Each side of a toy unicycle has a crank that is also half of the wheel's axle and makes a leg pedal. Measured outward from the wheel's middle, the wheel's bore runs to 5.1 mm; it is 3.38 mm round with flats 2.48 mm apart, and ribs narrow it to 3.2 and 2.3 mm. The opposite crank fills the other half. A fork bearing with a 3.85 mm bore spans 5.3 to 11.9 mm. The shin's 4.65 mm bore, from 14.5 to 19.5 mm, turns 4 mm off the axle, and a cap with a peg 2 mm across and 5.5 mm long is pushed in to keep it on. If a leg is held, up to 50 mN m comes through. The child pushes the part in by hand. At two per toy, that's 200,000 a year.

The part is at once axle, bearing journal and crankpin, so it is moulded in acetal, which turns in a plastic fork without grease.

The inner end is 3.4 mm across with flats 2.5 mm apart: the ribs grip it and the flats carry the torque. It stops 0.3 mm short of the wheel's middle, so the two cranks never meet. The journal is 3.6 mm, with 0.25 mm of play. With a leg held, 50 mN m over 4 mm is 12.5 N on the pin; 12.5 × 5.1 / 4.6 gives 14 MPa of bending at the bearing's edge, which acetal stands. Near the ends of the leg's stroke the force rises, so that has to be tested.

A disc 12 mm across and 2.2 mm thick joins the two axes. It is centred on the pin and just covers the journal's root. The pin is 4.4 mm across and 0.4 mm longer than the shin is thick, 0.2 mm for each face. Its bore has ribs for the cap's peg.

With two equal flats, a child can fit it half a turn out. I accept that.

The part in CadQuery (millimetres):

```python
"""Crank."""

from math import radians, tan
import cadquery as cq

DRAFT, PIVOT_DRAFT = 0.7, 0.55
CRUSH = 0.2  # the ribs that grip a pressed peg or shaft are tight by twice the moulding tolerance
PEG_SEAT = (0.5, 4, 0.8)  # the bore's clearance between the ribs, their number and their diameter
LEAD = 0.3  # lead-in chamfers
HUB_HALF = 5.1
AXLE_D, AXLE_END_D, AXLE_FLATS = 3.6, 3.4, 2.5
CRANK_R = 4
CRANK_D, CRANK_IN, CRANK_OUT, CRANK_DIMPLE = 12, 12.1, 14.3, (4.2, 0.8)
ANKLE_D = 4.4
ANKLE_PEG_D = 2
END_PLAY = 0.2
SHIN_OUT = 19.5


def lean(height, draft=DRAFT):
    """What the draft takes off a face of that height."""
    return abs(height) * tan(radians(draft))


def turned(corners, at=(0, 0)):
    """Revolves a section of (radius, z) corners about the vertical through at."""
    section = cq.Workplane("XZ", origin=(*at, 0)).polyline(corners).close()
    return section.revolve(360, (0, 0, 0), (0, 1, 0))


def axle_end(d, flats, z0, z1):
    """The flatted end of the axle, chamfered all round at z0."""
    half = flats / 2
    return (
        cq.Workplane("XY", origin=(0, 0, z0))
        .circle(d / 2)
        .extrude(z1 - z0)
        .faces("<Z")
        .chamfer(LEAD)
        .intersect(
            cq.Workplane("YZ")
            .polyline([
                (-half, z1), (-half, z0 + LEAD), (-half + LEAD, z0),
                (half - LEAD, z0), (half, z0 + LEAD), (half, z1),
            ])
            .close()
            .extrude(d, both=True)
        )
    )


def seat_room(at, d, z0, z1, seat=PEG_SEAT):
    """A bore that is clear of a peg or shaft of d. Only its ribs grip: they have no draft, and room to spread."""
    play, count, rib_d = seat
    plane = cq.Workplane("XY", origin=(*at, z0))
    ribs = plane.polarArray((d - CRUSH + rib_d) / 2, 90, 360, count).circle(rib_d / 2).extrude(z1 - z0)
    return plane.circle((d + play) / 2).extrude(z1 - z0).cut(ribs)


pin, end = (CRANK_R, 0), SHIN_OUT + END_PLAY

# the disc and the ankle's journal, which is ANKLE_D across at half its length
taper = lean(end - CRANK_OUT, PIVOT_DRAFT) / 2
crank = turned([
    (0, CRANK_IN),
    (CRANK_D / 2, CRANK_IN),
    (CRANK_D / 2 - lean(CRANK_OUT - CRANK_IN), CRANK_OUT),
    (ANKLE_D / 2 + taper, CRANK_OUT),
    (ANKLE_D / 2 - taper, end - LEAD),
    (ANKLE_D / 2 - taper - LEAD, end),
    (0, end),
], pin)

# the axle
taper = lean(CRANK_IN - HUB_HALF, PIVOT_DRAFT) / 2
axle = turned([
    (0, HUB_HALF),
    (AXLE_D / 2 - taper, HUB_HALF),
    (AXLE_D / 2 + taper, CRANK_IN),
    (0, CRANK_IN),
])
crank = crank.union(axle).union(axle_end(AXLE_END_D, AXLE_FLATS, LEAD, HUB_HALF))

# the dimple
dimple_d, dimple_depth = CRANK_DIMPLE
crank = crank.cut(turned([
    (0, CRANK_IN),
    (dimple_d / 2, CRANK_IN),
    (dimple_d / 2 - lean(dimple_depth), CRANK_IN + dimple_depth),
    (0, CRANK_IN + dimple_depth),
], pin))

# the seat of the peg that is pressed in at the end; its mouth and ribs are chamfered
lead = CRUSH + PEG_SEAT[0] / 2 + 0.1
mouth = turned([
    (0, end),
    (ANKLE_PEG_D / 2 - CRUSH + lead, end),
    (ANKLE_PEG_D / 2 - CRUSH, end - lead),
    (0, end - lead),
], pin)
crank = crank.cut(seat_room(pin, ANKLE_PEG_D, CRANK_IN, end)).cut(mouth)

result = crank
```
